Two screens hang on an arm that swings beside a machine. This shelf carries the arm's pivot.

From the pivot axis:
- A vertical mounting plate, 60 mm wide, has its face 54 mm away. The shelf is welded to it, with a gusset below.
- A bush with a 52 mm flange stands on the shelf and is drawn down by an M10 screw from above.
- A 6 mm hardened pin stops the arm. It stands 17.0 mm toward the mounting plate and 10.6 mm toward the machine's front. It passes through the bush's flange with 0.1 mm of play all round, and meets the arm 15 to 20 mm above the shelf.

Loads: 50 N of screens 320 mm out, a hand leaning with 200 N at 230 mm, and a 100 N sideways push at 230 mm against the stop. The pivot must stay upright.

60 a year.

The shelf is a short cantilever that also has to hold a thread and a pressed pin, so thickness matters more than outline. I use 12 mm S235 plate, laser cut.

The two downward loads give 16 + 46 = 62 N m at the pivot and about 75 N m at the mounting plate. A 60 x 12 mm section there sees 75,000/1,440 = 52 MPa before the gusset helps.

Twelve millimetres gives the M10 screw eight turns, so no nut is needed below, where the gusset is. The sideways push loads the stop pin with 100 × 230/20 = 1,150 N, about 17.5 mm above the shelf, so it tips the pin as well. Pressed in only 10 mm deep, the pin would load the lip of its hole with about 280 MPa, over the plate's yield of 235 MPa. It must go in the full 12 mm, flush with the underside, and be 32 mm long to still stand 20 mm proud. The lip then sees 1,150/(6 × 12) + 1,150 × 23.5 × 6/(6 × 12²) = 16 + 188 = 204 MPa, which holds with little to spare. The pin itself bends at about 950 MPa, so it has to be a hardened one.

The shelf is as wide as its mounting plate. Its free end is a 30 mm radius about the pivot, which supports the whole flange with 4 mm to spare. The holes are drilled in a jig after welding, so weld distortion can't move the pin relative to the pivot. The pin's hole is then reamed to 5.97 mm for a press fit, which a drill alone can't hold.

CAD program (build123d, mm):

```python
"""Bracket shelf. About the pivot."""

import math
from build123d import *

DOWEL_PRESS = 5.97
PLATE = 12
THIN_PLATE = 8
TABLE_W = 1400
TUBE = 60
PIVOT_X = -762
SWING_ANGLE = 148
STOP_PIN_R = 20


def polar(r, degrees):
    return r * math.cos(math.radians(degrees)), r * math.sin(math.radians(degrees))


def holes(spots, d):
    """Round holes in a sketch."""
    with Locations(*spots):
        Circle(d / 2, mode=Mode.SUBTRACT)


with BuildPart() as part:
    with BuildSketch():
        Rectangle(-TABLE_W / 2 - THIN_PLATE - PIVOT_X, TUBE, align=(Align.MIN, Align.CENTER))
        Circle(TUBE / 2)
        holes([(0, 0)], 10)
        holes([polar(STOP_PIN_R, SWING_ANGLE + 180)], DOWEL_PRESS)
    extrude(amount=PLATE)

result = part.part
```
